The lower body of a robotic mower meets trees and walls first, at up to 0.6 m/s with 19 kg behind it, and keeps feet away from the blades. With x forward from the drive axle and z up from the lawn, it hangs from the upper shell's bosses for 4.2 mm screws near x/±y/z −130/42/240, −114/141/245, 147/160/237, 325/189/160, 431/156/149 and 485/66/110. The 250 mm drive wheels turn about x 0, z 125 and reach ±237 sideways; casters sweep a 70 mm radius about (345, ±150). The body shifts by up to 10 mm against all of these, and sinks by almost 2 mm as it does. Keep within 800 × 550 mm in plan, for 20,000 mowers a year in sun and rain.

Most bumps land here, so the material is PP, an impact copolymer stabilised against sunlight, which takes knocks without cracking, moulded in one piece with a 3.8 mm wall. The groove round the band under the rim thins it, mostly to between 2.4 and 2.8 mm, but to 1.6 mm near x 180, in the waist ahead of the wheels. There the groove must be made no more than 1.3 mm deep, to leave 2.5 mm, before the mould is cut.

The widest line, 486 mm overall, lies beside the casters. It stands outside the wheels, so going forward the skirt touches an obstacle before they do, and its inside still clears the casters' sweep by more than the 10 mm shift. The arch is 137 mm high over the axle and 140 fore and aft, which leaves about 4 mm to the tyre at the end of a bump, when the body has also sunk.

The foot runs 47 mm above the lawn ahead of the wheels; at the tail the edge rises to 150 mm. A ledge turns in under the shell's rim and carries twelve conical cups, so the screws go in from below and stay out of sight. A stepped belt stiffens the wall where it is hit.

The part in CadQuery (millimetres):

```python
"""Skirt."""

import math
import cadquery as cq

WHEEL_R = 125
ARCH_R, FOOT_Z, TAIL_Z = 137, 47, 150
ARCH_SPREAD = 3  # the arch is that much wider to the front and the rear, where a bump takes up room
SKIRT_FIXINGS, SKIRT_INSET = {2: 6, 7: 6, 30: 6, 48: 6, 54: 6, 66: 18}, 18  # the sections where the skirt is screwed to the shell, and each seat over the rim


def both(spots):
    """Each place and its mirror image on the right."""
    return [(x, side * y, *rest) for x, y, *rest in spots for side in (1, -1)]


def turned(*points):
    """A solid about z from its half section (radius, z)."""
    return cq.Workplane("XZ").polyline(points).close().revolve(360, (0, 0), (0, 1)).val()


SHELL_ROWS = [
    ((-40, 0, 283), (-88, 0, 282), (-112, 0, 273), (-130, 0, 265), (-143, 0, 257), (-150, 0, 234)),  # the tail
    ((-40, 28, 283), (-88, 45, 282), (-110, 52, 273), (-128, 58, 265), (-141, 62, 257), (-148, 64, 234)),
    ((-38, 48, 282), (-86, 82, 281), (-104, 100, 268), (-118, 118, 262), (-130, 126, 258), (-139, 131, 234)),
    ((-34, 58, 281), (-70, 99, 281), (-84, 124, 265), (-98, 152, 270), (-107, 167, 264), (-117, 178, 246)),
    ((-26, 62, 281), (-48, 99, 281), (-56, 128, 267), (-66, 166, 283), (-72, 194, 279), (-78, 207, 265)),
    ((-12, 63, 281), (-20, 96, 281), (-22, 128, 267), (-24, 168, 292), (-26, 202, 287), (-28, 215, 274)),
    ((20, 63, 281), (20, 93, 280), (20, 126, 265), (20, 168, 292), (20, 202, 286), (20, 216, 273)),
    ((60, 61, 279), (60, 90, 278), (60, 122, 262), (62, 166, 285), (62, 199, 277), (62, 214, 259)),
    ((92, 59, 277), (92, 88, 275), (92, 117, 259), (97, 160, 270), (98, 190, 262), (101, 208, 236)),
    ((125, 57, 274), (125, 84, 271), (125, 111, 255), (128, 148, 258), (129, 175, 257), (129, 193, 233)),
    ((160, 55, 271), (160, 81, 267), (160, 106, 251), (160, 134, 254), (158, 158, 255), (156, 175, 231)),
    ((185, 53, 269), (185, 79, 264), (184, 103, 247), (182, 128, 249), (182, 146, 252), (182, 163, 229)),
    ((200, 52, 267), (200, 78, 262), (199, 102, 245), (198, 127, 243), (198, 145, 238), (192, 161, 217)),
    ((215, 51, 265), (216, 76, 260), (216, 100, 242), (216, 131, 237), (210, 154, 206), (196, 167, 184)),
    ((235, 49, 262), (238, 74, 257), (240, 98, 237), (243, 138, 233), (235, 175, 187), (223, 188, 165)),
    ((260, 47, 258), (270, 71, 251), (275, 95, 230), (283, 148, 234), (273, 192, 180), (266, 204, 158)),
    ((285, 44, 253), (305, 68, 245), (318, 89, 219), (332, 152, 230), (328, 200, 176), (324, 210, 154)),
    ((302, 41, 249), (340, 65, 238), (360, 81, 206), (386, 145, 218), (388, 190, 175), (390, 200, 149)),
    ((314, 36, 247), (372, 62, 231), (405, 73, 190), (434, 127, 200), (441, 160, 175), (446, 171, 143)),
    ((320, 30, 246), (394, 59, 226), (435, 65, 174), (459, 106, 181), (469, 131, 173), (475, 138, 137)),
    ((322, 25, 246), (406, 54, 223), (450, 60, 166), (468, 93, 172), (477, 114, 170), (486, 119, 133)),
    ((324, 20, 246), (414, 44, 221), (472, 48, 153), (485, 67, 147), (492, 83, 131), (498, 88, 94)),
    ((325, 14, 246), (418, 32, 220), (481, 39, 148), (491, 55, 140), (496, 68, 127), (502, 73, 92)),
    ((326, 7, 246), (420, 16, 220), (486, 20, 146), (497, 28, 138), (503, 35, 125), (508, 37, 91)),
    ((326, 0, 246), (421, 0, 220), (488, 0, 146), (499, 0, 138), (505, 0, 125), (510, 0, 91)),
]
SHELL_BLENDS = (7, 13, 45, 5)  # how far the shell is rounded to each side of the second to fifth points of each row
SKIRT_ROWS = [
    ((5, 8), (-163, 0, 200), (-165, 0, 180), (-176, 0, 165), (-179, 0, 40)),  # the tail, which is the rear bumper
    ((5, 8), (-162, 65, 200), (-164, 66, 180), (-176, 68, 165), (-179, 68, 40)),
    ((5, 8), (-150, 134, 195), (-152, 135, 174), (-162, 138, 160), (-165, 140, 40)),
    ((5, 8), (-124, 184, 200), (-126, 186, 160), (-127, 187, 140), (-129, 190, 40)),
    ((5, 8), (-82, 214, 210), (-83, 216, 150), (-83, 217, 120), (-84, 220, 40)),
    ((5, 8), (-28, 223, 215), (-28, 225, 130), (-28, 226, 100), (-28, 228, 40)),
    ((5, 8), (20, 224, 215), (20, 226, 120), (20, 227, 95), (20, 229, 40)),
    ((5, 8), (64, 222, 212), (66, 224, 115), (66, 225, 95), (66, 227, 40)),
    ((5, 8), (108, 220, 205), (112, 222, 112), (114, 223, 95), (114, 225, 40)),
    ((5, 8), (137, 212, 191), (146, 220, 100), (148, 224, 88), (148, 226, 40)),
    ((7, 4), (166, 180, 176), (166, 190, 100), (174, 226, 76), (174, 230, 40)),
    ((11, 14), (178, 182, 167), (180, 186, 94), (202, 231, 72), (202, 235, 40)),
    ((3, 8), (180, 185, 166), (201, 198, 87), (230, 236, 70), (230, 239, 40)),
    ((4, 1), (189, 186, 157), (232, 217, 86), (257, 239, 69), (257, 241, 40)),
    ((5, 9), (225, 203, 143), (268, 223, 113), (286, 239, 106), (286, 242, 40)),
    ((5, 12), (274, 216, 140), (295, 224, 120), (308, 240, 105), (308, 243, 40)),
    ((5, 12), (328, 221, 136), (342, 225, 118), (353, 240, 104), (353, 243, 40)),
    ((5, 12), (396, 210, 131), (405, 208, 114), (416, 220, 101), (417, 223, 40)),
    ((5, 10), (455, 179, 125), (456, 178, 109), (466, 185, 97), (470, 188, 40)),
    ((7, 9), (484, 144, 120), (481, 150, 106), (489, 159, 93), (498, 149, 40)),
    ((5, 7), (494, 124, 118), (492, 131, 96), (497, 143, 84), (507, 127, 40)),
    ((5, 6), (506, 93, 78), (499, 115, 72), (499, 117, 64), (501, 115, 40)),
    ((6, 8), (511, 75, 75), (508, 94, 66), (508, 97, 58), (509, 98, 40)),
    ((6, 8), (517, 38, 75), (517, 44, 66), (518, 45, 57), (519, 46, 40)),
    ((6, 8), (518, 0, 75), (519, 0, 66), (520, 0, 57), (521, 0, 40)),
]
SKIRT_BLENDS = (6, 3, 14, 6, 5)
SKIRT_WALL = 3.8
SEAM = 1.5
LEDGE = 26.5
STEPS = 3  # sections from row to row


def flip(p):
    return cq.Vector(p.x, -p.y, p.z)


def faired(line):
    """Even steps on the cubic B-spline of a line's points, square to the middle plane at both ends."""
    p = [cq.Vector(q) for q in line]
    p = [flip(p[1]), *p, flip(p[-2]), flip(p[-3])]
    out = []
    for i in range((len(line) - 1) * STEPS + 1):
        k, t = i // STEPS, i % STEPS / STEPS
        out.append((p[k] * (1 - t) ** 3 + p[k + 1] * (3 * t**3 - 6 * t * t + 4) + p[k + 2] * (3 * (t + t * t - t**3) + 1) + p[k + 3] * t**3) / 6)
    return out


def blended(corners, blends):
    """The poles of a curve that follows a polygon and rounds its corners."""
    out = [corners[0]]
    for a, b, c, blend in zip(corners, corners[1:], corners[2:], blends):
        p, q = [b + (e - b) * (blend / math.hypot(blend / 0.4, (e - b).Length)) for e in (a, c)]
        out += [(out[-1] + p) / 2, p, b, q]
    return [*out, (out[-1] + corners[-1]) / 2, corners[-1]]


def normals(grid):
    """At each pole, the step outward that moves the faces round it by one millimetre."""
    rows = [[flip(p) for p in grid[1]], *grid, [flip(p) for p in grid[-2]]]
    out = []
    for a, b, c in zip(rows, rows[1:], rows[2:]):
        legs = [(q - p).normalized() for p, q in zip(b, b[1:])]
        runs = [(r - q).normalized() + (q - p).normalized() for p, q, r in zip(a, b, c)]
        sides = [[run.cross(leg).normalized() for leg in pair] for run, pair in zip(runs, zip([legs[0], *legs], [*legs, legs[-1]]))]
        out.append([(m + n) / (1 + m.dot(n)) for m, n in sides])
    return out


def level(n):
    return cq.Vector(n.x, n.y, 0).normalized()


def inside_of(grid, wall):
    """The same surface a wall further in; its lower edge stays level with the outer one."""
    return [
        [
            row[0] - ns[0] * wall + (row[1] - row[0]).normalized() * 0.6,
            *(p - n * wall for p, n in zip(row[1:-1], ns[1:])),
            row[-1] - level(ns[-1]) * (wall / math.hypot(ns[-1].x, ns[-1].y)),
        ]
        for row, ns in zip(grid, normals(grid))
    ]


def shell_grid():
    return [blended(row, SHELL_BLENDS) for row in zip(*map(faired, zip(*SHELL_ROWS)))]


def skirt_grid():
    shell = shell_grid()
    rim = [row[-1] for row in shell]
    outs = [level(ns[-1]) for ns in normals(shell)]
    runs = [b - a for a, b in zip([flip(rim[1]), *rim], [*rim[1:], flip(rim[-2])])]
    bands = faired([(row[0][0], 0, row[0][1]) for row in SKIRT_ROWS])
    lower = zip(*map(faired, zip(*(row[1:] for row in SKIRT_ROWS))))
    grid = []
    for p, out, run, band, rest in zip(rim, outs, runs, bands, lower):
        up = run.cross(out).normalized()
        p = p - up * SEAM
        grid.append(blended([p - out * LEDGE, p + out * 1.5, p + out * (band.x + 1.5) - up * band.z, *rest], SKIRT_BLENDS))
    return grid


def band_groove(poles):
    """The bottom of the groove that runs round the skirt's band."""
    out = (poles[2] - poles[0]).normalized()
    return poles[6] - out * (0.6 * (poles[6] - poles[4]).dot(out))  # it is open upward


def strips(poles):
    """A section as straights and blends."""
    edges, start = [], poles[0]
    for k in range(2, len(poles) - 2, 4):
        corners = [start, band_groove(poles), poles[k]] if k == 6 else [start, poles[k]]
        edges += [*map(cq.Edge.makeLine, corners, corners[1:]), cq.Edge.makeBezier(poles[k : k + 3])]
        start = poles[k + 2]
    return [*edges, cq.Edge.makeLine(start, poles[-1])]


def chamfered(poles, blends):
    """The same as straights alone, for the inside: one or more lie along each blend."""
    points = [poles[0]]
    for k, blend in zip(range(2, len(poles) - 2, 4), blends):
        (a, b, c), count = poles[k : k + 3], 2 + blend // 14
        points += [a * ((1 - s) * (1 - t)) + b * (s + t - 2 * s * t) + c * (s * t) for s, t in ((i / count, (i + 1) / count) for i in range(count))]
    return [cq.Edge.makeLine(p, q) for p, q in zip(points, [*points[1:], poles[-1]])]


def wall_of(grid, wall):
    """A wall of even thickness, but for the skirt's groove, behind a grid's surface: the left half lofted, and mirrored."""
    sections = [
        cq.Wire.assembleEdges([*strips(a), cq.Edge.makeLine(a[-1], b[-1]), *chamfered(b[::-1], SKIRT_BLENDS[::-1]), cq.Edge.makeLine(b[0], a[0])])
        for a, b in zip(grid, inside_of(grid, wall))
    ]
    # the flat ends on the middle plane are left out
    half = [face for face in cq.Solid.makeLoft(sections).Faces() if face.geomType() != "PLANE"]
    return cq.Solid.makeSolid(cq.Shell.makeShell([*half, *(face.mirror("XZ") for face in half)])).fix()


def skirt_fixings():
    """x, y and the height of each seat where the skirt meets a boss of the shell, and how far it lies over the rim."""
    grid = shell_grid()
    steps = normals(grid)
    spots = [(grid[k][-1] - level(steps[k][-1]) * SKIRT_INSET, rise) for k, rise in SKIRT_FIXINGS.items()]
    return both([(round(p.x), round(p.y), round(p.z) + rise, rise) for p, rise in spots])


def skirt_foot(arch=ARCH_R):
    """What lies under the skirt's lower edge: the tail, the wheel arch and the level foot."""
    wide = arch + ARCH_SPREAD
    rear = (-math.sqrt(wide**2 - (TAIL_Z - WHEEL_R) ** 2), TAIL_Z)
    front = (wide * math.cos(math.radians(3)), WHEEL_R + wide * math.sin(math.radians(3)))
    return (
        cq.Workplane("XZ")
        .moveTo(*rear)
        .threePointArc((0, WHEEL_R + arch), front)
        .lineTo(wide + 3, FOOT_Z)
        .lineTo(700, FOOT_Z)
        .lineTo(700, -50)
        .lineTo(-400, -50)
        .lineTo(-400, TAIL_Z)
        .close()
        .extrude(400, both=True)
    )


def skirt_cups():
    """The cups on the skirt's ledge that take the screws, and their holes."""
    cups, holes = [], []
    for x, y, z, rise in skirt_fixings():
        place = cq.Location(cq.Vector(x, y, z))
        cups.append(turned((0, 0), (6.6, 0), (7.3, -3.5 - rise), (0, -3.5 - rise)).moved(place))
        holes.append(turned((0, 0), (2.3, 0), (2.4, -3), (4.3, -3), (4.6, -10 - rise), (0, -10 - rise)).moved(place))
    return cq.Workplane().newObject(cups), cq.Workplane().newObject(holes)


cups, holes = skirt_cups()
foot = skirt_foot()
skirt = cq.Workplane(obj=wall_of(skirt_grid(), SKIRT_WALL)).union(cups).cut(foot.add(holes))

result = skirt
```
